Inside a belt clamp, one piece has to grip the belt's teeth. Please design it; we make 240 a year.

The clamp is an aluminium block with a straight eye through it, 40 mm long, 25.8 wide and 7.45 high. Its side walls are 2.1 mm thick and its floor 2.5. The belt enters at the front end: HTD 5M, 25 wide, teeth down, with its lands 4 mm above the floor. It pulls toward the front with up to 790 N. A steel pad then goes in over the belt and fills the eye to within 0.4 mm.

Behind the eye there are 10 mm free, in front 4 mm, and outside the eye nothing may be wider than 31 mm or reach below the block. The piece goes in from the back by hand. It must stay put both ways once the pad is in, and be replaceable.

The teeth need true HTD grooves at 5 mm pitch, so this is a milled plate of 6061-T6, anodised against wear. It is 4 mm thick and 25 wide, and fills the eye's floor under the belt. Nine whole grooves share the pull: 790 ÷ 9 = 88 N each.

At the back, ears 30 mm wide bear on the ends of the eye's walls and take the pull without a screw. The last groove runs through the ears and leaves only their lower 1.84 mm solid, so I count 2 × 2.1 × 1.84 = 7.7 mm², or about 102 MPa. A round relief in each inner corner lets the ears seat flat.

At the front, a hook drops 1.4 mm over the edge of the floor, with 0.2 mm of play, and stops the plate from sliding back. Hook and plate are 5.4 mm high together. The belt can't slide in over a seated plate: its 2.1 mm teeth and 1.7 mm back need 3.8 mm, and only 3.45 mm are left. So thread the belt through the empty eye first, lay its end in the grooves and push both in from the back: 5.4 + 1.7 = 7.1 mm, which passes through the 7.45 mm eye. Once belt and pad lie on top, the hook can't lift.

The model, in CadQuery:

```python
"""Tooth plate. z = 0 is the eye's front end and z runs forward, the way the belt pulls; y = 0 lies on the teeth's lands and y runs down."""

import cadquery as cq

SIDES = (-1, 1)
BELT_PITCH = 5
BELT_W = 25
GROOVE_DEPTH = 2.16
CLAMP_L = 40
TONGUE_W = 30
TOOTH_PLATE_T, TOOTH_D, TOOTH_CHAMFER, EAR_L = 4, 3.175, 0.45, 5  # HTD 5M grooves; the plate's ears bear on the eye's walls and take the pull
HOOK_L, HOOK_H, HOOK_PLAY = 2.5, 1.4, 0.2  # the plate's other end drops over the eye's floor, and can't lift once the pad is in
TOOTH_Z = [HOOK_L - k * BELT_PITCH for k in range((CLAMP_L + EAR_L) // BELT_PITCH + 1)]

r, end = TOOTH_D / 2, -CLAMP_L - EAR_L

plate = (
    cq.Workplane("YZ")
    .polyline([
        (0, end),
        (TOOTH_PLATE_T, end),
        (TOOTH_PLATE_T, HOOK_PLAY),
        (TOOTH_PLATE_T + HOOK_H, HOOK_PLAY),
        (TOOTH_PLATE_T + HOOK_H, HOOK_L),
        (0, HOOK_L),
    ])
    .close()
    .extrude(BELT_W / 2, both=True)
)
ears = (
    cq.Workplane("XZ")
    .center(0, end + EAR_L / 2)
    .rect(TONGUE_W, EAR_L)
    .extrude(-TOOTH_PLATE_T)
)
reliefs = (
    cq.Workplane("XZ")
    .pushPoints([(s * BELT_W / 2, r - CLAMP_L) for s in SIDES])
    .circle(TOOTH_D / 2)
    .extrude(-TOOTH_PLATE_T)
)
piece = plate.union(ears).cut(reliefs)

groove = (
    cq.Workplane("YZ")
    .moveTo(0, -r - TOOTH_CHAMFER)
    .lineTo(TOOTH_CHAMFER, -r)
    .lineTo(GROOVE_DEPTH - r, -r)
    .threePointArc((GROOVE_DEPTH, 0), (GROOVE_DEPTH - r, r))
    .lineTo(TOOTH_CHAMFER, r)
    .lineTo(0, r + TOOTH_CHAMFER)
    .close()
    .extrude(TONGUE_W, both=True)
)
for z in TOOTH_Z:
    piece = piece.cut(groove.translate((0, 0, z)))

result = piece
```
